- Left side of a spin coater's cabinet. It steadies the deck that carries the spindle, and lets cooling air through but no finger.
- In mm; y from the spindle axis, rearward positive; heights from the cabinet's underside; depths from the wall's outer face.
- Floor pan: rim 17 high on the inside, y -304 to 160.
- Front panel: upright at y -322 to height 42, then 45° rearward. Rear panel: y 178. Both have 16 flanges on the inside.
- Deck: top at 183, with a shelf 1.21 deep, reaching 20.5 in. M4 screws 10 in, at y ±43 and ±129.
- Bowl block on the deck: two M4 screws 10 in, at y ±150, needing nuts here. The deck is cut away round these nuts.
- Fan duct: inside opening y -63.8 to 32.8, heights 29 to 162.
- A hand leaning on the slope sends 106 N rearward.
- 200 yearly. Tumbler limit: 300.

Sheet is stiff in its own plane, which is what a deck needs against sway. The wall is 1.21 mm mild steel, laser cut, with one fold along the top, then welded into the cabinet and powder coated. At 499 mm it is too long for the tumbler, so its edges are brushed by hand before folding.

The top flange is 20 mm wide and lies in the deck's shelf, flush with its top, so the bowl block sits on one level. It has four 4.5 mm holes for the deck screws and two 5.4 mm holes for clinched M4 nuts.

Air passes through 60 slots of 40 x 3 mm, too narrow for a finger. Twenty of them open into the fan duct; the others are open to the cabinet, where air can leave. The upper slots make the weakest section, with 144 mm of steel left between and beside them. If the wall took the whole lean alone, that is 106 / (144 x 1.21) = 0.6 MPa.

The part in build123d (millimetres):

```python
"""Left wall."""

from math import cos, radians, sin, tan
from build123d import *

CLEAR = {3: 3.4, 4: 4.5, 5: 5.5, 6: 6.6, 8: 9}
CLINCH_HOLE = {3: 4.2, 4: 5.4}
WIDTH = 340
DEPTH = 500
CABINET_H = 183
REAR = 178
FRONT = REAR - DEPTH
SHEET = 1.21
BEND_R = 1.5
RELIEF = 2
DECK_FLANGE = 20
NOSE_H, SLOPE_ANGLE, SLOPE_L = 42, 45, 203
DECK_SPAN = (-168, REAR - DECK_FLANGE)
VENT_SLOT, VENT_FIRST, VENT_ROW_PITCH = (40, 3), (-153, 34.5), 90
VENT_SLOTS, VENT_PITCH, VENT_GROUPS, VENT_GROUP_PITCH = 5, 8, 6, 55
CHAMBER_SCREWS = [(x, y) for x in (-160, 160) for y in (-150, 150)]
DECK_SCREW_ROW = (-129, -43, 43, 129)
DECK_SCREW_X = -160
LEFT_DECK_SCREWS = [(DECK_SCREW_X, y) for y in DECK_SCREW_ROW]


def around(centre, offsets):
    return [(centre[0] + u, centre[1] + v) for u, v in offsets]


LEFT_CHAMBER_SCREWS = CHAMBER_SCREWS[:2]
TO_REAR = Rot(-90, 0, 0)
BELOW = (Align.CENTER, Align.CENTER, Align.MAX)


def outline(*corners, plane=Plane.XY):
    """A polygon; a third number rounds that corner."""
    with BuildSketch(plane) as sketch:
        turn = sum(a[0] * b[1] - a[1] * b[0] for a, b in zip(corners, corners[1:] + corners[:1]))
        Polygon(*[c[:2] for c in (corners if turn > 0 else corners[::-1])], align=None)
        for corner in corners:
            if len(corner) == 3:
                fillet(sketch.vertices().sort_by_distance((*corner[:2], 0))[0], corner[2])
    return sketch.sketch


def bore(places, d, depth):
    """Flat-bottomed holes."""
    with Locations(*places):
        Cylinder(d / 2, depth, align=BELOW, mode=Mode.SUBTRACT)


def setback(angle=90, t=SHEET):
    return (BEND_R + t) * tan(radians(angle / 2))


def flange(face, start, end, leg, angle=90, t=SHEET):
    """A bend and its leg, folded away from the sheet's outer face; the sheet lies left of start to end."""
    a, b = face.from_local_coords(start), face.from_local_coords(end)
    along, outer = (b - a).normalized(), BEND_R + t
    with BuildPart() as fold:
        with BuildSketch(Plane(a - face.z_dir * outer, along.cross(face.z_dir), along)):
            Circle(outer)
            Circle(BEND_R, mode=Mode.SUBTRACT)
            Polygon((0, 0), (0, -2 * outer), (2 * outer * sin(radians(angle)), -2 * outer * cos(radians(angle))), align=None, mode=Mode.INTERSECT)
            with Locations(Rot(0, 0, angle) * Pos(0, -outer)):
                Rectangle(leg - setback(angle, t), t, align=(Align.MIN, Align.MIN))
        extrude(amount=(b - a).length)
    return fold.part


def side_wall():
    """The vented side with its top flange; x is the machine's y, and the outer face is z = 0."""
    run, rise = cos(radians(SLOPE_ANGLE)), sin(radians(SLOPE_ANGLE))
    edge, (start, end), bend_h = FRONT + SHEET, DECK_SPAN, CABINET_H - setback()
    knee_h = NOSE_H - SHEET * tan(radians(SLOPE_ANGLE / 2))
    tip_y, tip_h = FRONT + SLOPE_L * run + SHEET * rise, NOSE_H + SLOPE_L * rise - SHEET * run
    with BuildPart() as wall:
        with BuildSketch():
            add(outline((edge, 0), (REAR, 0), (REAR, CABINET_H), (end, CABINET_H), (end, bend_h), (start, bend_h), (start, CABINET_H),
                        (tip_y + tip_h - CABINET_H, CABINET_H), (tip_y, tip_h), (edge, knee_h)))
            with Locations((start - RELIEF / 2, CABINET_H), (end + RELIEF / 2, CABINET_H)):
                SlotOverall(2 * (setback() + RELIEF), RELIEF, rotation=90, mode=Mode.SUBTRACT)
            with Locations(*around(VENT_FIRST, [(0, 0), (0, VENT_ROW_PITCH)])):
                with GridLocations(VENT_GROUP_PITCH, VENT_PITCH, VENT_GROUPS, VENT_SLOTS, align=(Align.MIN, Align.MIN)):
                    SlotOverall(*VENT_SLOT, mode=Mode.SUBTRACT)
        extrude(amount=-SHEET)
        add(flange(Plane.XY, (end, bend_h), (start, bend_h), DECK_FLANGE))
    return wall.part


def on_top_flange(points):
    return [Pos(y, CABINET_H, abs(x) - WIDTH / 2) * TO_REAR for x, y in points]


with BuildPart() as wall:
    add(side_wall())
    bore(on_top_flange(LEFT_CHAMBER_SCREWS), CLINCH_HOLE[4], SHEET)
    bore(on_top_flange(LEFT_DECK_SCREWS), CLEAR[4], SHEET)
    mirror(about=Plane.XY, mode=Mode.REPLACE)

result = wall.part
```
